On a 2 mm cross shaft in a crawling toy, a 7.5 mm wide rod end must run in line with its crank, 6.5 mm outside the plate that carries the shaft. The gap between plate and rod is to be filled by two identical loose pieces on each end of the shaft, with about half a millimetre left over, so that nothing binds. They turn or stand still as they like, carry only light side pushes and are threaded on by children. With four in a product, 80,000 are used a year.

Two pieces have to add up to about 6 mm. Plywood of 3 mm does that exactly and leaves 0.5 mm of play; two of 2.5 mm would leave 1.5 mm, and the rod would wander out of line with its crank.

A turned or moulded sleeve would also work, but a washer laser-cut from sheet needs no tool and can be nested between larger pieces. The 2.5 mm hole slides easily over the 2 mm shaft. The outside is 9.5 mm, 1 mm larger all round than the rod's end, so the rod bears on a full flat face. Both sides are alike, and a child can't fit it wrongly.

The part in CadQuery (millimetres):

```python
"""Spacer."""

import cadquery as cq

THICK_PLY = 3  # two spacers of it line the rod up with its crank
PIVOT_HOLE = 2.5
SPACER_D = 9.5

result = (
    cq.Workplane("XY")
    .circle(SPACER_D / 2)
    .circle(PIVOT_HOLE / 2)
    .extrude(THICK_PLY / 2, both=True)
)
```
